- Carries one of two meshed crank gears in a small desk figure, where the other gear sits on the motor.
- Datum: the gear's back face, on the axis.
- Gear, ahead of the datum: 3 mm bore. Another part's stem ends 6.5 mm inside and must not be touched. An M1.6 set screw 2.5 mm from the back face has to hold the gear on the shaft.
- Bearing, behind the datum: plain nylon bore, 4 mm wide and 12 mm long, with a nylon washer at each end (0.8 mm thick, 4.3 mm bore, 9 mm outside).
- End play wanted: 0.4 mm.
- Load: 40 N sideways at the gear, when someone pushes on a wing. The gear's front end runs in a bearing of its own, about 15 mm ahead of the datum, which shares this load. The torque passes from gear to gear, and the shaft drives nothing. Speed up to 46 rpm.
- Quantity: 50 a year.

A small stepped shaft in small lots is turned from bar. Journal and gear seat are cut in one chucking, so the gear runs true. Stainless 303 machines freely and needs no plating.

The journal is 3.9 mm, which gives 0.1 mm of play in the bearing. Its length is 12 + 2 × 0.8 + 0.4 = 14 mm, so the shoulder on which the gear stops also sets the end play. A head of 6 x 1.2 mm holds the rear washer.

The seat is 2.97 mm wide and 6.2 mm long, and stops 0.3 mm short of the stem. A flat along its whole length leaves about 2.5 mm and gives the set screw its hold. If all 40 N acted at the seat's middle, the shoulder would see 40 × 3.1 = 124 N mm on about 2 mm³, or 62 MPa, which is low for this steel.

The model, in CadQuery:

```python
"""Crank shaft. Z = 0 is the shoulder that the gear stops on."""

import cadquery as cq

LEAD_IN = 0.3
SEAT_PLAY = 0.03
SHAFT_END = 6.5
SHAFT_D = 3
SHAFT_FLAT = 2.5
WASHER_THICK = 0.8
END_PLAY = 0.4
BEARING_D = 4
BEARING_LONG = 12
BEARING_PLAY = 0.1
SHAFT_HEAD_D, SHAFT_HEAD_THICK = 6, 1.2
JOURNAL_LONG = BEARING_LONG + 2 * WASHER_THICK + END_PLAY
SEAT_LONG = SHAFT_END - LEAD_IN  # the gear stops on the shoulder, so the seat's end stays clear of the stem in the gear's bore

journal, seat, back = (BEARING_D - BEARING_PLAY) / 2, (SHAFT_D - SEAT_PLAY) / 2, -JOURNAL_LONG - SHAFT_HEAD_THICK
shaft = (
    cq.Workplane("XZ")
    .polyline([
        (0, back),
        (SHAFT_HEAD_D / 2, back),
        (SHAFT_HEAD_D / 2, -JOURNAL_LONG),
        (journal, -JOURNAL_LONG),
        (journal, 0),
        (seat, 0),
        (seat, SEAT_LONG),
        (0, SEAT_LONG),
    ])
    .close()
    .revolve(360, (0, 0, 0), (0, 1, 0))
    .faces("<Z or >Z")
    .edges()
    .chamfer(LEAD_IN)
)
flat = (
    cq.Workplane("XY")
    .box(SHAFT_D, SHAFT_D, SEAT_LONG, centered=(True, False, False))
    .translate((0, SHAFT_D / 2 - SHAFT_FLAT - SHAFT_D, 0))
)

result = shaft.cut(flat)
```
